Background: a walking toy penguin beats its flippers once per turn of its crank, 120 times a minute. This is the left one. The datum is its hinge axis, which runs fore and aft; sizes in mm.
- Hinge: two facing holes 2.6 across and at least 2.8 deep, in faces 4.3 ahead of and 2.2 behind the shoulder's centre.
- Body: its skin lies about 3.1 outboard of the hinge; the slot for the neck runs from 3.9 below to 2.9 above it.
- Drive: a level 2.0 shaft, lying across the body and ending 3.3 inboard of the hinge. Its centre moves between 3.2 and 5.8 above the hinge. It only pushes down; nothing pulls the flipper back.
- Beat: 20 to 30°.
- Load: 4 N on the tip.
- Tip within 37 of the hinge.
- Yearly need: 60,000.

Since the shaft only pushes down, the flipper has to fall back by its own weight. An inner tab reaches 6.2 mm inboard and ends in a round nose of 1.2 mm radius under the shaft. The 2.6 mm stroke then swings the flipper between 9° and 35° of droop, a beat of 26°.

The blade reaches 30.7 mm out. A 4 N load there gives 123 N mm at the hinge. The neck is 6.1 mm wide and 2.7 thick, so it sees 123 / 7.4 = 17 MPa, which ABS bears.

Two 2.4 mm pivots, 2.5 long, turn in the 2.6 holes with 0.2 mm between neck and faces at each end.

The blade is hollow from below with walls of about 1.4 mm, which keeps it light and guards most of it against sink marks. The tip is not so guarded: the hollow ends 27.2 mm from the hinge, so the last 3.5 mm is solid, two and a half times as thick as the walls, and is likely to sink. Before the mould is cut, the hollow must be carried on into the tip, 1.4 mm inside its outline. An upright rim and a creased crown give it shape. It is injection-moulded in one piece.

The part in CadQuery (millimetres):

```python
"""Left flipper."""

import math
import cadquery as cq

PEG_LENGTH = 3.0
LEAD = 0.3
TAB_ARM, TAB_T, NOSE_R, NECK_T, PIVOT_D = 6.2, 1.8, 1.2, 2.7, 2.4
NECK_X = (-4.1, 2.0)
FLIPPER = [  # distance from the hinge, leading edge, trailing edge, height
    (4.7, -8.3, 7.1, 2.9), (6.2, -9.4, 7.3, 3.8), (9, -10.2, 7.2, 4.8), (12, -10.3, 7.2, 5.3), (15, -9.7, 7.4, 5.5),
    (18, -8.5, 7.7, 5.5), (21, -6.8, 7.8, 5.4), (24, -4.6, 7.9, 5.1), (27, -1.8, 7.8, 4.5), (29, 0.7, 7.6, 3.9),
    (30.2, 2.8, 7.1, 3.2), (30.7, 4.3, 6.4, 2.4)]
FLIPPER_WALL, FLIPPER_FULLNESS, FLIPPER_RIM, RIM_LEAN, CROWN_LEAN = 1.4, 2.2, 0.45, 5, 35  # the rim's share of the height


def tan(angle):
    return math.tan(math.radians(angle))


def peg(start, end, d):
    """A pin along X with a lead-in at each end."""
    r = d / 2
    profile = [(start, 0), (start, r - LEAD / 2), (start + LEAD, r), (end - LEAD, r), (end, r - LEAD / 2), (end, 0)]
    return cq.Workplane("XY").polyline(profile).close().revolve(360, (0, 0, 0), (1, 0, 0))


def full_arc(a, b, fullness, count=14):
    """Points on half an oval, from (a, 0) over (0, b) to (-a, 0); fullness 2 is an ellipse."""
    turns = [math.pi * k / count for k in range(count + 1)]
    radii = [(abs(math.cos(t)) ** fullness + abs(math.sin(t)) ** fullness) ** (-1 / fullness) for t in turns]
    return [(a * r * math.cos(t), b * r * math.sin(t)) for t, r in zip(turns, radii)]


def flipper_section(span, front, rear, height):
    """An upright rim all round, and a crown that meets it in a crease."""
    middle, half, rim = (front + rear) / 2, (rear - front) / 2, FLIPPER_RIM * height
    arc = full_arc(half - rim * tan(RIM_LEAN), height - rim, FLIPPER_FULLNESS, 8)
    spots = [cq.Vector(middle + x, span, rim + z) for x, z in arc]
    step = (spots[1] - spots[0]).Length
    ways = [cq.Vector(-tan(CROWN_LEAN), 0, way).normalized() * step for way in (1, -1)]
    foot = [cq.Vector(middle + way * half, span, 0) for way in (-1, 1)]
    crown = cq.Edge.makeSpline(spots, tangents=ways, parameters=list(range(len(spots))), scale=False)
    return cq.Wire.assembleEdges([
        crown,
        cq.Edge.makeLine(spots[-1], foot[0]),
        cq.Edge.makeLine(foot[0], foot[1]),
        cq.Edge.makeLine(foot[1], spots[0]),
    ])


def flipper_blade(inset=0.0):
    stations = FLIPPER[1:-3] if inset else FLIPPER
    sections = [flipper_section(s, a + inset, b - inset, h - inset) for s, a, b, h in stations]
    return cq.Workplane(obj=cq.Solid.makeLoft(sections))


def make_right_flipper():
    # neck, hub and tab
    low, top = -TAB_T / 2, NECK_T - TAB_T / 2
    width = NECK_X[1] - NECK_X[0]
    neck = (
        cq.Workplane("YZ", origin=(NECK_X[0], 0, 0))
        .polyline([(-TAB_ARM, low), (FLIPPER[0][0], low), (FLIPPER[1][0], 0), (FLIPPER[1][0], top), (0, top), (-TAB_ARM, -low)])
        .close()
        .extrude(width)
        .moveTo(0, 0)
        .circle(PIVOT_D / 2 + 0.3)
        .extrude(width)
        .moveTo(-TAB_ARM, 0)
        .circle(NOSE_R)
        .extrude(width)
    )
    reach = PEG_LENGTH - 0.5
    return (
        flipper_blade()
        .union(neck)
        .union(peg(NECK_X[0] - reach, NECK_X[1] + reach, PIVOT_D))
        .cut(flipper_blade(FLIPPER_WALL).translate((0, 0.2, 0)))
    )


def make_left_flipper():
    return make_right_flipper().mirror("XZ")


result = make_left_flipper()
```
